Each corner of our laser cutter's welded mild-steel base stands on a detachable leg. Design the piece between leg and frame; it must also tie the two frame tubes together there.

Datum: the leg's axis, at the underside of the frame. The leg rail, a 40 x 40 x 3 tube, runs along y and is centred on x = 0. It butts against a cross rail of the same section, which lies from y = -198.5 to -158.5. Both undersides are flush. Nothing may pass the cross rail's outer face, and there is 12 mm of height below the frame.

The leg has a 100 mm square flange, 6 mm thick, with four 9 mm holes at 76 x 76. M8x16 screws come up through it on 0.8 mm washers. The leg must come off without reaching inside the frame.

Worst load is 2,300 N upward, with the machine rocking on two diagonal legs. The frame is powder-coated. We need 1,200 a year.

The screws can only be reached from below, so the threads have to be in this piece. I make it a flat 8 mm plate of S235, laser-cut, drilled and tapped M8, and welded to both tubes. Its threads are masked when the frame is coated.

Eight millimetres gives one screw diameter of thread. An M8x16 has 9.2 mm left after flange and washer, so it fills the thread.

The plate is 110 mm wide. That puts the holes, 38 mm either side of the axis, outside the 40 mm tube, and the screw ends come up beside it with 14 mm to spare. It leaves 13 mm of metal beyond each hole.

It is 255 mm long, from the cross rail's outer face to 56.5 mm past the leg's axis, so one plate covers the joint and the leg.

If the screws carry all the load, half of it acts 18 mm outside the tube wall: 1,150 x 18 / (100 x 8² / 6) = 19 MPa.

The model, in CadQuery:

```python
"""Leg pad."""

import cadquery as cq

T = 1.5  # sheet steel skin over the cross rail's outer face
LEG_Y = 200  # from the outside of that skin to the leg's axis
LEG_PAD_W, LEG_PAD_L, LEG_PAD_T = 110, 255, 8
LEG_HOLES = 76


def make_leg_pad():
    """Ties a leg rail to the front or rear rail; its origin is over the leg."""
    holes = (
        cq.Workplane("XY")
        .rarray(LEG_HOLES, LEG_HOLES, 2, 2)
        .circle(8 / 2)  # M8
        .extrude(-LEG_PAD_T)
    )
    return (
        cq.Workplane("XY")
        .center(0, T - LEG_Y + LEG_PAD_L / 2)
        .rect(LEG_PAD_W, LEG_PAD_L)
        .extrude(-LEG_PAD_T)
        .edges("|Z")
        .fillet(3)
        .cut(holes)
    )


result = make_leg_pad()
```
